The right wing of a mapping drone has a bonded inner skeleton and needs its upper cover. Datum: the leading edge at the root; x back, y outboard, heights from the chord plane.

- The wing is 1,126 mm long. Its chord runs from 0 to 303 at the root, 57 to 280 at y 655, and 234 to 264 at the tip. Greatest height is 26 mm at the root and 17 at y 655.
- A lower cover meets it at the chord plane.
- At y 325 a round fitting of 27.3 mm diameter lies along x at each end of a tube, from 21 to 313 back, centred on the chord plane.
- An aileron, 496 mm long, starts at y 487; its hinge line is 234 back.
- A clamp bar, 44 x 9 mm with round ends, stands through the cover at x 151, y 11.7.
- Inner supports leave strips mostly 30 to 40 mm wide. Air load is about 1.5 kPa.
- Sun and rain. 150 a year.

For a thin shell over a metre long, 150 a year is too few for an injection tool and too many for comfortable hand lay-up. I form it from hot ASA sheet over one tool and rout the edges. ASA stands sunlight.

The wall is 0.7 mm, which makes the skin about 0.18 kg. Across a 40 mm strip, 1.5 kPa bows it by about 0.2 mm, so the supports and not the wall keep the shape.

Parting the wing at its chord plane leaves no undercut, so the sheet lifts off the tool. The half-round fairing over the tube is formed in the same pull. It has a 14.5 mm radius outside and a 0.75 mm wall, which leaves 27.5 mm inside for the end fittings.

Two openings are routed afterwards: a notch that gives the aileron 1.5 mm at each end, and a slot with round ends, 0.4 mm clear of the clamp bar all round. Left open, that gap would let rain into the wing through about 40 mm², so a bead of neutral-cure silicone, about 3 mm wide, closes it once the bar is clamped. Whoever resets the bar cuts the bead away first and lays a new one after.

The part in FreeCAD (millimetres):

```python
"""Right upper skin. Here x runs forward and y to the left, from the leading edge at the root: the left skin is drawn and then mirrored, so the part lies at negative x and negative y."""

import math
import FreeCAD as App
import Part
from FreeCAD import Vector

SEAM = 0.08
WING_WALL = 0.7
FAIRING_WALL = 0.75
TIP_EXTRA = 0.25
EDGE = 0.45  # half of a trailing edge's thickness
HEAVY_PLY = 4
GASKET_GAP = 2
ROOT_GAP = 0.3
WING = (
    (0, 0, -303, 26, 13.5), (175, -12, -297, 23.5, 12), (325, -25, -291.5, 21.5, 11), (475, -38, -286, 19.5, 10.2), (655, -57, -280, 17, 9.2),
    (775, -74, -276, 15, 8.4), (875, -93, -272.5, 13, 7.4), (975, -119, -269, 10.6, 6.2), (1025, -139, -267.5, 9, 5.3), (1075, -167, -265.5, 6.8, 4.2),
    (1105, -197, -264.5, 4.6, 3), (1126, -234, -264, 2.2, 2))
RIBS = (HEAVY_PLY + GASKET_GAP - ROOT_GAP, 168, 309, 344, 483, 650, 810, 988)  # outer faces
BAR = (44, 9, 13)
BAR_X = -151
BAR_Y = RIBS[0] + 6
BOOM_Y, FAIRING_R, FAIRING = 325, 14.5, (-313, -21)
HINGE_GAP = 3
END_GAP = 1.5
AILERON = (Vector(-234, 487, 1.2), 496)  # hinge and length


def between(rows, at):
    """The row at that station, on curves that pass through the given rows and never overshoot them."""
    steps = [b[0] - a[0] for a, b in zip(rows, rows[1:])]
    rates = [[(v - u) / h for u, v in zip(a, b)] for a, b, h in zip(rows, rows[1:], steps)]
    inner = ([3 * (g + h) * p * q / ((2 * h + g) * q + (h + 2 * g) * p) if p * q > 0 else 0 for p, q in zip(a, b)] for a, b, g, h in zip(rates, rates[1:], steps, steps[1:]))
    slopes = [rates[0], *inner, rates[-1]]
    k = min(max(sum(r[0] <= at for r in rows) - 1, 0), len(steps) - 1)
    t, h = (at - rows[k][0]) / steps[k], steps[k]
    return [(1 + 2 * t) * (1 - t) ** 2 * a + t * (1 - t) ** 2 * h * p + t * t * (3 - 2 * t) * b + t * t * (t - 1) * h * q for a, b, p, q in zip(rows[k], rows[k + 1], slopes[k], slopes[k + 1])]


def rate(rows, at):
    return [b - a for a, b in zip(between(rows, at - 0.5), between(rows, at + 0.5))]


def stations(rows, count, first, last, weight):
    """Stations for a loft, closer together where the outline changes fast."""
    fine = [first + (last - first) * k / 300 for k in range(301)]
    run = [0]
    for a, b in zip(fine, fine[1:]):
        run.append(run[-1] + (b - a) * math.hypot(1, weight * rate(rows, (a + b) / 2)[1]))
    spots = []
    for k in range(count):
        s = run[-1] * k / (count - 1)
        i = min(sum(r <= s for r in run), 300)
        spots.append(fine[i - 1] + (fine[i] - fine[i - 1]) * (s - run[i - 1]) / (run[i] - run[i - 1]))
    return spots


def closed(curve, *corners):
    points = [curve.EndPoint, *corners, curve.StartPoint]
    return Part.Wire([curve.toShape(), *(Part.makeLine(a, b) for a, b in zip(points, points[1:]))])


def spline(points, first, last):
    """The smooth cubic through the points, at parameters 0, 1, 2..., with the given end tangents."""
    n = len(points) - 1
    ratios, tangents = [0], [first]
    for i in range(1, n):
        ratios.append(1 / (4 - ratios[-1]))
        tangents.append(((points[i + 1] - points[i - 1]) * 3 - tangents[-1]) * ratios[-1])
    tangents.append(last)
    for i in range(n - 1, 0, -1):
        tangents[i] = tangents[i] - tangents[i + 1] * ratios[i]
    after = [p + t * (1 / 3) for p, t in zip(points, tangents)]
    before = [p - t * (1 / 3) for p, t in zip(points, tangents)]
    poles = [points[0], after[0], *(after[i] * 2 - before[i + 1] for i in range(1, n)), before[n], points[n]]
    curve = Part.BSplineCurve()
    curve.buildFromPolesMultsKnots(poles, [4] + [1] * (n - 1) + [4], [float(k) for k in range(n + 1)], False, 3)
    return curve


def swell(u):
    """An aerofoil's thickness along its chord, 1 at its highest"""
    return 2.969 * math.sqrt(u) - 1.26 * u - 3.516 * u ** 2 + 2.843 * u ** 3 - 1.036 * u ** 4


def chord_ends(rows, y, wall):
    _, lead, trail, *_ = between(rows, y)
    return lead - wall * math.hypot(1, rate(rows, y)[1]), trail + wall


def skin_z(rows, x, y, side, wall=0.0):
    """Height of a panel's upper (side 1) or lower (side -1) skin; with a wall, of its inner face."""
    lead, trail = chord_ends(rows, y, wall)
    u, peak = min(max((lead - x) / (lead - trail), 0), 1), between(rows, y)[3 if side > 0 else 4]
    slope = peak * (swell(u + 0.0001) - swell(u)) / 0.0001 / (lead - trail)
    return side * (SEAM + (EDGE - SEAM) * u + peak * swell(u) - wall * max(math.hypot(1, slope) - (1 - 2 * u) * slope, 0.3))


def foil_curve(rows, y, side, wall):
    (lead, trail), peak = chord_ends(rows, y, wall), between(rows, y)[3 if side > 0 else 4]
    points = [Vector(x, y, skin_z(rows, x, y, side, wall)) for x in (lead + (trail - lead) * (k / 8) ** 2 for k in range(9))]
    return spline(points, Vector(-0.02, 0, side) * (peak * 2.969 / 8), Vector(trail - lead, 0, -2.42 * side * peak) * 0.25)


def panel(rows, side, wall=0.0, skirt=0):
    """The half of a wing on that side of its chord plane. With a wall: the room inside. With a skirt it runs on past the seam and the root."""
    tip = wall + TIP_EXTRA if wall else 0
    sections = []
    for y in stations(rows, 26, rows[0][0] - skirt, rows[-1][0] - tip, 4):
        curve = foil_curve(rows, y, side, wall)
        lead, trail = curve.StartPoint.x, curve.EndPoint.x
        corners = [Vector(x, y, -side * skirt) for x in (trail, lead)] if skirt else [Vector(trail, y, side * SEAM)]
        sections.append(closed(curve, *corners))
    loft = Part.makeLoft(sections, True, False, False, 8)
    if skirt:
        return loft

    # a true plane at the seam, so that it merges with the fairing's
    foot = min(loft.Faces, key=lambda f: abs(f.CenterOfMass.z))
    seam = Part.Face(foot.OuterWire)
    if seam.normalAt(0, 0).z * side > 0:
        seam.reverse()
    return Part.Solid(Part.Shell([f for f in loft.Faces if not f.isSame(foot)] + [seam]))


def fairing(side, wall=0.0, skirt=0):
    """The sleeve round the boom, on that side of the wing's chord plane."""
    radius, foot = FAIRING_R - wall, -0.5 if wall else SEAM
    x = FAIRING[0] - 2 * skirt
    half = math.sqrt(radius ** 2 - foot ** 2)
    arc = Part.Arc(Vector(x, BOOM_Y - half, side * foot), Vector(x, BOOM_Y, side * radius), Vector(x, BOOM_Y + half, side * foot))
    corners = [Vector(x, BOOM_Y + half, -side * skirt), Vector(x, BOOM_Y - half, -side * skirt)] if skirt else []
    return Part.Face(closed(arc, *corners)).extrude(Vector(FAIRING[1] - FAIRING[0] + 4 * skirt, 0, 0))


def rounded(width, height, radius, x, y, low, high):
    """A block centred on x and y, with rounded upright edges, from one height to another."""
    block = Part.makeBox(width, height, high - low, Vector(x - width / 2, y - height / 2, low))
    return block.makeFillet(radius, [e for e in block.Edges if e.BoundBox.ZLength > (high - low) / 2])


def surface_notch(control):
    hinge, length = control
    return rounded(80, length + 2 * END_GAP, 1.6, hinge.x + HINGE_GAP / 2 - 40, hinge.y + length / 2, -30, 30)


def wing_windows():
    own = rounded(BAR[0] + 0.8, BAR[1] + 0.8, BAR[1] / 2 + 0.35, BAR_X, BAR_Y, -30, 30)  # the gap round the bar is sealed with silicone once the bar is clamped
    return [own, surface_notch(AILERON)]


def make_wing_skin(side):
    skin = panel(WING, side).fuse(fairing(side)).removeSplitter()
    skin = skin.cut(panel(WING, side, WING_WALL, 3).fuse(fairing(side, FAIRING_WALL, 2)))
    for window in wing_windows():
        skin = skin.cut(window)
    return skin


side = 1
part = make_wing_skin(side)

result = part.mirror(Vector(0, 0, 0), Vector(0, 1, 0))
Part.show(result)
```
